A battery module of up to 55 kg is drawn out of its rack by two of these, one at each side of its front.

- One alone must hold 1.5 times the module's weight, about 800 N, pulled straight outward by a hand some 80 mm wide.
- It mounts on a 2 mm panel backed by a 2 mm steel post. Both have clearance for M5, at two points 120 mm apart, one above the other. Only the rear of the post can be reached with a tool.
- The cabinet door leaves 48 mm in front of the panel.
- Fingers need 28 mm of depth behind the grip.
- It is handled for years indoors and must not rust.
- 6,000 are needed a year.

A bent rod needs no tool of its own and gives a smooth grip. The diameter follows from the pull. Spread over an 80 mm palm, 800 N gives 400 × 40 = 16 N m, even if the corners gave no help. A 10 mm rod has a section modulus of 98 mm³ and sees 163 MPa, inside S235's 235. An 8 mm rod would see 318 MPa.

The rod's centre line stands 36.5 mm out. That leaves 31.5 mm for fingers and ends 41.5 mm from the panel, clear of the door.

Both legs are tapped M5 in their ends, so the screws come from behind and nothing shows in front. The thread is 13 mm deep in a 16 mm hole. The bends have a 12 mm centre-line radius, which leaves 24.5 mm of straight leg, so the hole stays out of the bend. The rod is bent first, then drilled and tapped, and satin chrome keeps off rust.

The model, in CadQuery:

```python
"""Handle."""

import cadquery as cq

HANDLE_SPAN = 120
HANDLE_OUT = 36.5
HANDLE_D = 10
HANDLE_R = 12
HANDLE_TAP = 13
SIDES = (-1, 1)

y = HANDLE_SPAN / 2
path = (
    cq.Workplane("YZ")
    .moveTo(-y, 0)
    .lineTo(-y, HANDLE_OUT - HANDLE_R)
    .tangentArcPoint((HANDLE_R, HANDLE_R), relative=True)
    .lineTo(y - HANDLE_R, HANDLE_OUT)
    .tangentArcPoint((HANDLE_R, -HANDLE_R), relative=True)
    .lineTo(y, 0)
)
handle = cq.Workplane("XY").center(0, -y).circle(HANDLE_D / 2).sweep(path)

ends = cq.Workplane("XY").pushPoints([(0, s * y) for s in SIDES])
handle = handle.cut(ends.circle(5 / 2).extrude(HANDLE_TAP))
handle = handle.cut(ends.circle(4.2 / 2).extrude(HANDLE_TAP + 3))

result = handle
```
